- An insulating support for the bolted power terminal at the end of a battery cell row. It stands on an earthed aluminium end plate, whose top is the datum.
- It holds a brass M6 insert upright: a 9 mm hexagon, 10 mm long, with a 15 mm flange, 1.5 mm thick, at its top. A groove runs round the hexagon. The flange's upper face lies at 14.5 mm and carries the terminal bar.
- The terminal is live at up to 57.6 V. At least 3 mm through air and 4 mm along surfaces must separate it from the plate.
- Two shoulder screws hold the post, 28 mm apart across the row. Their shoulders are 5.5 mm in diameter and 3.1 mm long, their heads 8.5 mm.
- As cells swell, the post must follow 2.5 mm either way along the row.
- It takes the tightening torque of the M6 bolt.
- Volume: 18,000 a year, for dry indoor use.

The insert has to resist both turning and pulling out, so the plastic is moulded round it and fills its groove. Glass-filled PBT is stiff and insulates well, and the V0 grade suits a live terminal.

- **Clamping:** the plastic ends at 13 mm, under the brass flange. Bar, flange and bolt clamp metal on metal, so creep of the plastic cannot loosen the joint.
- **Column:** 16 mm in diameter with 1° draft. At least 2.6 mm of plastic remains outside the hexagon's corners. An R0.8 fillet joins it to the base.
- **Insulation:** the insert ends 4.5 mm above the plate, over a 7 mm cored hole. That meets both distances.
- **Base:** 39 × 18 × 2.8 mm. The shoulders are 0.3 mm longer than it is thick, so tight screws still let it slide.
- **Slots:** 5.8 mm wide, with 5 mm of travel along the row. They do not take the bolt's torque, which pushes the post along them: by itself it could turn 8° before their sides meet the shoulders, and would then have only 0.5 mm of its 2.5 mm of travel left. The torque would fall on the terminal bar and its weld to the cell.
- **Fork:** an insulated fork therefore holds the bar by its 26 mm width whenever the bolt is tightened or undone. It comes down over the bar between bolt and cell, and takes the torque. Friction under the bar holds insert and post: at a coefficient of 0.15 there and in the thread, each newton of the bolt's pull turns the insert with 0.63 N·mm, and the bar resists with up to 0.77 N·mm. The post itself misses this need, so the instructions for assembly and service must call for the fork.

The part in FreeCAD (millimetres):

```python
"""Terminal post. Moulded round its insert. It slides on two shoulder screws, and so follows the end cell."""

import math

import FreeCAD as App
import Part
from FreeCAD import Vector

DRAFT = 1
CELL_DRIFT = 2.5  # how far scatter and swelling may move an end cell, either way
POST_H, POST_D, POST_BASE, POST_SCREWS, POST_CORE = 14.5, 16, 2.8, 28, 7
INSERT_FLATS, INSERT_L, INSERT_FLANGE, INSERT_PROUD = 9, 10, 15, 1.5  # the bar bears on the brass flange: 60 MPa under a flattened washer
SHOULDER_D = 5.5


def tube(bore, d, length, z):
    outer = Part.makeCylinder(d / 2, length, Vector(0, 0, z))
    return outer.cut(Part.makeCylinder(bore / 2, length, Vector(0, 0, z)))


def blank(length, width, t, r):
    """A flat piece with round corners."""
    box = Part.makeBox(length, width, t, Vector(-length / 2, -width / 2, 0))
    return box.makeFillet(r, [e for e in box.Edges if e.BoundBox.ZLength > t / 2])


def drafted(d, z, height):
    """A round piece that narrows upwards by the draft."""
    top = d / 2 - height * math.tan(math.radians(DRAFT))
    return Part.makeCone(d / 2, top, height, Vector(0, 0, z))


def slot(x, travel, d, height):
    """A slot along y, centred on the x axis."""
    r, y = d / 2, travel / 2
    wire = Part.Wire([
        Part.LineSegment(Vector(x + r, -y, 0), Vector(x + r, y, 0)).toShape(),
        Part.Arc(Vector(x + r, y, 0), Vector(x, y + r, 0), Vector(x - r, y, 0)).toShape(),
        Part.LineSegment(Vector(x - r, y, 0), Vector(x - r, -y, 0)).toShape(),
        Part.Arc(Vector(x - r, -y, 0), Vector(x, -y - r, 0), Vector(x + r, -y, 0)).toShape(),
    ])
    return Part.Face(wire).extrude(Vector(0, 0, height))


def make_insert():
    """As it stands in its post: the flange carries the bar, the hexagon takes the bolt's torque, the groove its pull."""
    body = hexagon(INSERT_FLATS, POST_H - INSERT_L, INSERT_L)
    flange = Part.makeCylinder(INSERT_FLANGE / 2, INSERT_PROUD, Vector(0, 0, POST_H - INSERT_PROUD))
    body = body.fuse(flange).removeSplitter()
    body = body.cut(tube(INSERT_FLATS - 1, POST_D, 2, POST_H - INSERT_L / 2 - 1))
    return body.cut(Part.makeCylinder(3, POST_H))


def hexagon(flats, z, height):
    r = flats / 2 / math.cos(math.radians(30))
    points = [Vector(r * math.cos(math.radians(60 * i)), r * math.sin(math.radians(60 * i)), z) for i in range(6)]
    return Part.Face(Part.makePolygon(points + points[:1])).extrude(Vector(0, 0, height))


post = blank(POST_SCREWS + 11, POST_D + 2, POST_BASE, 3)
post = post.fuse(drafted(POST_D, POST_BASE, POST_H - INSERT_PROUD - POST_BASE)).removeSplitter()

# The edge where the post rises from its base
root = [
    e for e in post.Edges
    if isinstance(e.Curve, Part.Circle)
    and abs(e.Curve.Radius - POST_D / 2) < 0.01
    and abs(e.CenterOfMass.z - POST_BASE) < 0.01
]
post = post.makeFillet(0.8, root)

post = post.cut(Part.makeCylinder(3, POST_H))
# The slots do not take the bolt's torque: a fork holds the terminal bar meanwhile
for x in (-POST_SCREWS / 2, POST_SCREWS / 2):
    post = post.cut(slot(x, 2 * CELL_DRIFT, SHOULDER_D + 0.3, POST_H))
post = post.cut(drafted(POST_CORE, 0, POST_H - INSERT_L))
post = post.cut(make_insert())

result = post.removeSplitter()
Part.show(result)
```
